In a two-speed hand-cranked coil winder, a sliding pair of gears on the 12 mm crank shaft drives an idler at 50 mm centres; design its 30-tooth member, which also carries the 68-tooth gear (22 mm bore, 8 mm wide), for 2,000 machines a year. Measured outward from the idler's inner face, its 70-tooth gear (72 mm across) fills 0 to 9 mm and its 32-tooth gear 9 to 18.5 mm, all module 1 and 20°; in low speed the pair rests against a clip at 37 mm, and for high speed it moves 18.5 mm inward at standstill, into a 36 mm pocket, without both speeds ever meshing together. A 4 mm key standing 7.5 mm from the axis transmits up to 5 Nm, and the shaft has 120° dimples for an M6 cone-point screw at 14 and -4.5 mm, a quarter turn anticlockwise from the key, seen from the shaft's outer end.

At 5 Nm the teeth carry 5 / 0.015 = 333 N. On 9 mm of face, against the 70-tooth gear, that presses the flanks with about 630 MPa. This is too much for plain C45, so the gear is 42CrMo4 at 30 HRC, taken as good for about 760 MPa.

The blank is turned, then hobbed. A 50 mm hob would reach some 25 mm past the teeth and strike a 68-tooth gear standing 20 mm away. The large gear is therefore a separate piece, pressed onto a 22.03 mm spigot.

The 20 mm neck sets the shift: the low pair parts after 9 mm and the high pair meets after 10.5 mm. In high speed the neck runs beside the idler's large gear, and its 26 mm diameter leaves 1 mm there. Bevels of 1 mm on the rim help the teeth enter. A broached keyway runs right through, and an M6 hole 14 mm from the toothed end meets the dimples.

The part in build123d (millimetres):

```python
"""Low gear."""

from math import acos, cos, degrees, radians, tan
from build123d import *

MODULE, PRESSURE_ANGLE, BACKLASH = 1, 20, 0.08
LOW_TEETH = 30
GEAR_W = 9
HIGH_W = 8
GEAR_BORE = 22
NECK_D = 26
NEUTRAL, SIDE_GAP, LEAD_IN = 1.5, 1.5, 1  # one pair leaves its mesh before the other's bevelled teeth enter
SHIFT = GEAR_W + NEUTRAL + HIGH_W
NECK_L = SIDE_GAP + SHIFT
PRESS = 0.03
CHAMFER = 0.5
SET_SCREW_D = 6
LOCK_AT = 14
SHAFT_D = 12
KEYWAY_W = 4.05
KEYWAY_TOP = 7.8
UP = (Align.CENTER, Align.CENTER, Align.MIN)


def radial(r, z):
    """A place on a hub, with z pointing outward."""
    return Pos(r, 0, z) * Rot(Y=90)


def turned(outline):
    """A body of revolution from (diameter, z) corners."""
    with BuildPart(mode=Mode.PRIVATE) as p:
        with BuildSketch(Plane.XZ):
            Polygon([(d / 2, z) for d, z in outline], align=None)
        revolve(axis=Axis.Z)
    return p.part


def stepped(start, *steps, edge=CHAMFER):
    """The corners of a shaft with chamfered ends, from its (diameter, end) steps."""
    corners, z = [], start + edge
    for d, end in steps:
        corners += [(d, z), (d, end)]
        z = end
    return [(steps[0][0] - 2 * edge, start), *corners[:-1], (d, z - edge), (d - 2 * edge, z)]


def bevelled(d, width, *steps, edge=CHAMFER):
    """The corners of a rim that is bevelled at both ends, and of the smaller steps that follow it."""
    rim = stepped(0, (d, width), edge=LEAD_IN)
    return rim + [(steps[0][0], width), *stepped(width, *steps, edge=edge)[2:]] if steps else rim


def shaft(outline, bore=0):
    """The outline, solid or round a bore with chamfered mouths."""
    z0, z1, mouth = outline[0][1], outline[-1][1], bore + 2 * CHAMFER
    return turned(outline + ([(mouth, z1), (bore, z1 - CHAMFER), (bore, z0 + CHAMFER), (mouth, z0)] if bore else [(0, z1), (0, z0)]))


def tip_d(teeth):
    return MODULE * (teeth + 2)


def gear(outline, bore, teeth, start, width):
    """A turned blank with involute teeth; one tooth points along x."""
    pitch_r = MODULE * teeth / 2
    base_r, root_r = pitch_r * cos(radians(PRESSURE_ANGLE)), pitch_r - 1.25 * MODULE

    def involute(r):
        angle = acos(min(base_r / r, 1))
        return degrees(tan(angle) - angle)

    def flank(r, side):
        return Vector(r, 0).rotate(Axis.Z, side * (90 / teeth + degrees(BACKLASH / 2 / pitch_r) + involute(r) - involute(pitch_r)))

    with BuildSketch(mode=Mode.PRIVATE) as gap:
        with BuildLine():
            left, right = (ThreePointArc([flank(pitch_r + h * MODULE, side) for h in (-0.95, 0, 1.15)]) for side in (1, -1))
            Line(left @ 1, right @ 1)
            ThreePointArc(left @ 0, (root_r, 0), right @ 0)
        make_face()
    with BuildPart(mode=Mode.PRIVATE) as p:
        add(shaft(outline, bore))
        with BuildSketch(Plane.XY.offset(start)):
            with PolarLocations(0, teeth, 180 / teeth):
                add(gap.sketch)
        extrude(amount=width, mode=Mode.SUBTRACT)
    return p.part


def keyway(width):
    with BuildPart(mode=Mode.PRIVATE) as p:
        Box(KEYWAY_TOP, width, 80, align=(Align.MIN, Align.CENTER, Align.CENTER))
    return p.part


LOW_GEAR = bevelled(tip_d(LOW_TEETH), GEAR_W, (NECK_D, GEAR_W + NECK_L), (GEAR_BORE + PRESS, GEAR_W + NECK_L + HIGH_W))

with BuildPart() as p:
    add(gear(LOW_GEAR, SHAFT_D, LOW_TEETH, 0, GEAR_W))
    add(keyway(KEYWAY_W), mode=Mode.SUBTRACT)
    with Locations(Rot(Z=90) * radial(0, LOCK_AT)):
        Cylinder(SET_SCREW_D / 2, NECK_D, align=UP, mode=Mode.SUBTRACT)

result = p.part
```
